This piece joins a bench's seat pad to its sliding post. Work from the centre of the post's top end.

The post is 50 square steel tube, cut at an angle, so its end measures 50 wide by 58 fore and aft. The pad has four M8 T-nuts: two 135 ahead, 34 either side, and two 5 ahead, 60 either side. The pad tapers from 240 wide, 36 behind the post's centre, to 104 wide, 257 ahead, with well-rounded corners. Nothing should show beyond it or catch a leg.

The seat is tilted 30 degrees, front up. A sitter puts 1,500 N straight down, about 110 ahead of the post. The post runs in a plastic guide with 0.4 mm of play on each side, so whatever finish the two share must survive sliding. One per bench, 800 benches a year.

The sitter's weight lies ahead of the post, so this is a cantilever. Square to the seat the load is 1,300 N, and the front bolts take 1,300 x 105 / 130 = 1,050 N. They act 106 ahead of the post's front wall, which makes 111 Nm.

A flat plate 6 thick is 162 wide at that wall. If the full width works, the stress is about 115 MPa. It will be higher near the post's corners, because the post is only 50 wide, so I choose S355 over mild steel.

The outline tapers like the pad, from 190 wide at the rear to 88 at the front, and stays inside it all round. Corners are rounded to 10. The four holes are 9, for M8.

It is laser cut, tumbled and welded to the post. The two are then zinc plated together, since paint would rub off where the post slides.

CAD program (FreeCAD, mm):

```python
"""Seat plate."""

import FreeCAD as App
import Part
from FreeCAD import Vector

M8_HOLE = 9
SEAT_PLATE, SEAT_PLATE_OUTLINE = 6, [(44, -200), (95, 35)]
SEAT_PLATE_CORNER = 10
SEAT_BOLTS = [(side * x, y) for x, y in ((34, -135), (60, -5)) for side in (-1, 1)]

corners = SEAT_PLATE_OUTLINE + [(-x, y) for x, y in reversed(SEAT_PLATE_OUTLINE)]

outline = Part.makePolygon([Vector(x, y, 0) for x, y in corners + corners[:1]])
plate = Part.Face(outline).extrude(Vector(0, 0, SEAT_PLATE))

upright = [e for e in plate.Edges if e.BoundBox.ZLength > SEAT_PLATE / 2]
plate = plate.makeFillet(SEAT_PLATE_CORNER, upright)

for x, y in SEAT_BOLTS:
    plate = plate.cut(Part.makeCylinder(M8_HOLE / 2, SEAT_PLATE, Vector(x, y, 0)))

result = plate
Part.show(result)
```
